When both supplies are isolated, one technician must be able to throw our transfer switch by hand. This loose lever is how he does it; each switch gets one, 300 a year.

It plugs into the rim of a steel disc, 160 mm in diameter, that turns 120 degrees. The socket is radial, 14.5 mm wide and 30 mm deep. A return spring resists with up to 15 N m over the first half of the turn, and one hand should manage that with about 50 N. Past the middle the spring drives disc and lever on to the stop, with as much. The edge of a guard runs 13 mm beside the lever's axis along the whole sweep.

Between uses it is kept upright inside the cabinet, in two spring clips made for 16 mm rod, 180 mm apart. There are 400 mm of height for it. The cabinet is dry, but the lever may lie unused for years and must come out of its socket easily afterwards.

The length follows from the hand's force. At 300 long, 270 stick out of the disc, and a grip 20 from the end is 80 + 250 = 330 from the axle. The spring's 15 N m then take 15 / 0.33 = 45 N. Half the length would need 15 / 0.18 = 83 N.

The body is 16 thick, which the clips ask for, and it passes the guard with 5 to spare. The tip is turned down to 14 over 30, so it slides into the 14.5 socket and out again. A short cone leads from tip to body instead of a sharp step, because the bending is greatest there: 45 x 250 = 11,250 N mm on a section modulus of 269 mm³, or 42 MPa. Any steel bears that.

So it is free-cutting steel, turned from bright 16 mm bar whose outside stays as it comes, but for a line of engraving. Zinc keeps rust away through the idle years. The tip has a chamfer of 1 to find the socket, and the other end is rounded to 4 for the palm.

Past the middle of the turn the spring drives the lever with up to the same 45 N, and nothing locks the tip in its socket: if the technician lets go, the lever whips round and can fly out at him. Left in, it swings with the next transfer. A plain lever would warn of neither. So the words HOLD TO THE STOP, THEN TAKE OUT are engraved along the body ahead of the zinc, 5 high and 123 long, which fits between the clips. The cutter keeps one height over the round body, so the letters are 0.6 deep along their middle and still 0.2 at head and foot. They only warn: his hand is still all that holds the lever.

CAD program (FreeCAD, mm):

```python
"""Manual handle."""

import math

import FreeCAD as App
import Part
from FreeCAD import Vector

LEVER_D = 16
LEVER_L = 300
LEVER_TIP_D = 14
LEVER_TIP_L = 30
END_R = 4
WARNING = "HOLD TO THE STOP, THEN TAKE OUT"
LETTER_H = 5
LETTER_PITCH = 4
STROKE_W = 0.6
ENGRAVED = 0.6  # depth along the letters' middle; 0.2 is left at head and foot

# the letters' strokes, from point to point; a point is its column (0 to 2) and its row (0 to 4)
STROKES = {
    "A": "00-03-14-23-20 02-22",
    "D": "00-04-14-23-21-10-00",
    "E": "24-04-00-20 02-22",
    "H": "00-04 20-24 02-22",
    "K": "00-04 02-12 24-12-20",
    "L": "04-00-20",
    "N": "00-04-20-24",
    "O": "00-04-24-20-00",
    "P": "00-04-24-22-02",
    "S": "24-04-02-22-20-00",
    "T": "04-24 14-10",
    "U": "04-00-20-24",
    ",": "11-00",
    " ": "",
}

r, tip = LEVER_D / 2, LEVER_TIP_D / 2

# half section in the XZ plane, with the rounded end drawn in
outline = Part.makePolygon([
    Vector(r - END_R, 0, LEVER_L),
    Vector(0, 0, LEVER_L),
    Vector(0, 0, 0),
    Vector(tip - 1, 0, 0),
    Vector(tip, 0, 1),
    Vector(tip, 0, LEVER_TIP_L),
    Vector(r, 0, LEVER_TIP_L + 2),
    Vector(r, 0, LEVER_L - END_R),
])
k = END_R * (1 - math.sqrt(0.5))
rounding = Part.Arc(
    Vector(r, 0, LEVER_L - END_R),
    Vector(r - k, 0, LEVER_L - k),
    Vector(r - END_R, 0, LEVER_L),
).toShape()
profile = Part.Face(Part.Wire(outline.Edges + [rounding]))

lever = profile.revolve(Vector(0, 0, 0), Vector(0, 0, 1), 360)

# the warning, engraved on the -x side midway along the lever; it reads from the tip to the grip
step = (LETTER_H - STROKE_W) / 4
first = (LEVER_L - (len(WARNING) - 1) * LETTER_PITCH - 2 * step) / 2
grooves = []
for n, letter in enumerate(WARNING):
    for line in STROKES[letter].split():
        points = [
            Vector(ENGRAVED - r, (int(row) - 2) * step, first + n * LETTER_PITCH + int(column) * step)
            for column, row in line.split("-")
        ]
        for start, end in zip(points, points[1:]):
            along = (end - start).normalize() * (STROKE_W / 2)
            across = Vector(1, 0, 0).cross(along)
            corners = [
                start - along - across,
                end + along - across,
                end + along + across,
                start - along + across,
            ]
            floor = Part.Face(Part.makePolygon(corners + corners[:1]))
            grooves.append(floor.extrude(Vector(-2 * ENGRAVED, 0, 0)))

result = lever.cut(grooves)
Part.show(result)
```
